- Job: the large wheel of a robot wrist drive. It takes a motor pinion's torque and passes it to a hollow shaft, 8.2 times slower.
- Datum: the shaft's end face, z = 0, with z running along the shaft.
- Shaft seat: 22.02 mm diameter, z = 0 to 20, ending at a 30 mm spacer. A key 3 mm wide and 16 mm long, centred at z = 10, stands 1.2 mm proud.
- Pinion: 13 teeth, module 1, 20°, shift +0.4, teeth from z = -1 to 11, 60 mm from the shaft's axis. The motor can be shifted to set the backlash.
- Neighbours: the rim of a wheel on the same axis ends at z = -4. Another starts at z = 14 and comes within 25.9 mm of the axis.
- Load: 21 N m peak, both ways, up to 450 rpm, in oil.
- 1,000 a year.

A ratio of 8.2 from 13 teeth asks for 107, and (13 + 107) / 2 gives the 60 mm centres. The pinion's +0.4 shift is balanced by -0.4 here, so the tip circle is 108.2 mm.

The rim is 10 mm wide, from z = 0 to 10. That keeps 4 mm from the wheel on either side, and the pinion overlaps it by 1 mm at each end.

A bore as short as the rim would leave room for only a 10 mm key. The hub therefore runs on to z = 20, and the full key sees 21,000 / 11 / (13 × 1.2) ≈ 120 MPa. At 34 mm diameter the hub passes the other wheel with 8.9 mm to spare.

The blank is turned from 16MnCr5, the keyway broached and the teeth hobbed, then case hardened for wear against the small pinion. The 22 mm bore is ground afterwards, for a 0.02 mm press fit that keeps the reversing load from working the key loose.

The model, in CadQuery:

```python
"""Bend wheel. The shaft's end face, z = 0 in the brief, lies at z = 104 here."""

import math
import cadquery as cq

LEAD_IN = 0.5
START, RIM_END, HUB_END = 104, 114, 124
HUB, BORE = 34, 22
KEY_WIDTH, KEY_DEPTH = 3, 1.4  # DIN 6885: depth in hub
MODULE, TEETH, SHIFT, BACKLASH = 1, 107, -0.4, 0.055  # each gear of a mesh gives its backlash


def flank():
    """One side of a tooth gap, from the root to the tip, as (radius, angle from the gap's middle): the involute of a 20 degree hob."""
    pressure = math.radians(20)
    hob, pitch = math.tan(pressure), MODULE * TEETH / 2
    base, root, top = pitch * math.cos(pressure), pitch + MODULE * (SHIFT - 1.25), pitch + MODULE * (SHIFT + 1)
    half = (math.pi / 2 - 2 * SHIFT * hob + BACKLASH / MODULE) / TEETH - (hob - pressure)
    points = []
    for r in (root, (root + top) / 2, top):
        roll = math.acos(min(base / r, 1))
        points.append((r, half + math.tan(roll) - roll))
    return points


def spur_teeth():
    """The toothed rim, with the middle of a tooth on +x."""
    side = flank()
    rim = cq.Workplane("XY", origin=(0, 0, START))
    for k in range(TEETH):
        middle = (k + 0.5) * math.tau / TEETH
        down = [(r * math.cos(middle - a), r * math.sin(middle - a)) for r, a in reversed(side)]
        up = [(r * math.cos(middle + a), r * math.sin(middle + a)) for r, a in side]
        rim = rim.lineTo(*down[0]) if k else rim.moveTo(*down[0])
        rim = rim.threePointArc(down[1], down[2]).lineTo(*up[0]).threePointArc(up[1], up[2])
    return rim.close().extrude(RIM_END - START)


hub = (
    cq.Workplane("XY", origin=(0, 0, START))
    .circle(HUB / 2)
    .extrude(HUB_END - START)
    .faces(">Z")
    .edges()
    .chamfer(LEAD_IN)
)

keyway = cq.Workplane("XY", origin=(0, 0, START - 2)).box(
    BORE / 2 + KEY_DEPTH, KEY_WIDTH, HUB_END - START + 4, centered=(False, True, False)
)

result = (
    spur_teeth()
    .union(hub)
    .faces(">Z")
    .workplane(origin=(0, 0, HUB_END))
    .hole(BORE)
    .edges("%CIRCLE")
    .filter(lambda e: abs(e.radius() - BORE / 2) < 0.01)
    .chamfer(LEAD_IN)
    .cut(keyway)
)
```
